- Datum: middle of the car on the underside of this part; x left, y rearward, in mm.
- It is the top level of an indoor robot car and carries lidar, circuit boards and aerials, plus 10 N of students' add-ons.
- Stands on four posts, M3: (±40, -21), (±54, 95).
- Lidar legs on top, M2.5: (±28, -69), (±20, 1). Other lidars may be fitted later.
- Lidar adapter on top, M2: (±8.5, -49), (±8.5, -33).
- Board stack on top, M2.5: (±29, 34.5), (±29, 83.5).
- Display board hung below, M2: x 42.5 and 53.5, y 42.5 and 86.5. Its screen, 11 x 30 around (48, 63.5), must be read from above.
- Aerial sockets, 1/4-36 thread, clamped at (±38, 107).
- 24 motor wires and two cords drop through between x -20 and 34, near y 15.
- Stay within the tyres' outer faces, x ±97.
- 1,500 a year.

All neighbours clamp to one plane, so a flat sheet is enough: 5052-H32, 2 mm, laser-cut, deburred and anodised green. No bend means no press-brake step.

The weakest section is beside the lead slot, where about 51 mm of width remains. With 10 N in the middle of the 116 mm between posts, 10 x 116/4 / (51 x 2²/6) = 8.5 MPa, far below yield.

The slot is 72 x 20, so plugs and cords pass as well as bare wires. A 9 x 28 window shows the screen and covers most of its rim. Aerial holes are 6.5 for the 6.35 thread and leave 2.75 to the rear edge.

The outline is 90 wide at the nose, flares to about 128 and ends at 120, which holds the display beside the board stack. Twelve spare 2.9 holes take other lidars.

The model, in build123d:

```python
"""Upper deck."""

import math
from build123d import *

SHEET = 2.0
CLEAR = {2: 2.4, 2.5: 2.9, 3: 3.4, 4: 4.3}


def paired(*points):
    """Each point on the right side, then on the left."""
    return [(side * x, y) for x, y in points for side in (-1, 1)]


TALL_POSTS = paired((40, -21), (54, 95))
UPPER_SIDE = [(45, -73), (45, -51), (64, 24), (60, 113)]
UPPER_SLOT = (0, 15, 72, 20)
UPPER_SPARE = paired((31, -63), (30, -55), (24, -55), (20.5, -42), (20.5, -29), (18, -16))  # holes for other lidars
LIDAR_Y = -41.0
LIDAR_FEET = paired((28, -28), (20, 42))
ADAPTER_HOLES = paired((8.5, -8), (8.5, 8))
STACK_Y = 59.0
STACK_HOLES = paired((29, -24.5), (29, 24.5))
DISPLAY_AT = (48, 64.5)
DISPLAY_HOLES = paired((5.5, -22), (5.5, 22))
DISPLAY_WINDOW = (9, 28)
ANTENNAS = paired((38, 107))
SMA_HOLE = 6.5
CUT = Mode.SUBTRACT


def holes(d, points):
    with Locations(*points):
        Circle(d / 2, mode=CUT)


def slot(x, y, length, width, turn=0):
    with Locations((x, y)):
        SlotOverall(length, width, rotation=turn, mode=CUT)


def both_sides(half):
    """The corners of a symmetric outline, from those of its +x half."""
    return [*half, *[(-x, y) for x, y in reversed(half)]]


def round_off(sketch, radius, *points):
    """Rounds the corners at these points and at their mirror images."""
    fillet([v for v in sketch.vertices() if any(math.hypot(abs(v.X) - x, v.Y - y) < 0.01 for x, y in points)], radius)


def shifted(points, x, y):
    return [(u + x, v + y) for u, v in points]


with BuildPart() as deck:
    with BuildSketch() as top:
        Polygon(*both_sides(UPPER_SIDE), align=None)
        round_off(top, 2, UPPER_SIDE[0], UPPER_SIDE[-1])
        round_off(top, 12, *UPPER_SIDE[1:3])
        holes(CLEAR[3], TALL_POSTS)
        holes(CLEAR[2.5], shifted(LIDAR_FEET, 0, LIDAR_Y) + shifted(STACK_HOLES, 0, STACK_Y) + UPPER_SPARE)
        holes(CLEAR[2], shifted(ADAPTER_HOLES, 0, LIDAR_Y) + shifted(DISPLAY_HOLES, *DISPLAY_AT))
        holes(SMA_HOLE, ANTENNAS)
        slot(*UPPER_SLOT)
        with Locations(DISPLAY_AT):
            RectangleRounded(*DISPLAY_WINDOW, 1, mode=CUT)
    extrude(amount=SHEET)

result = deck.part
```
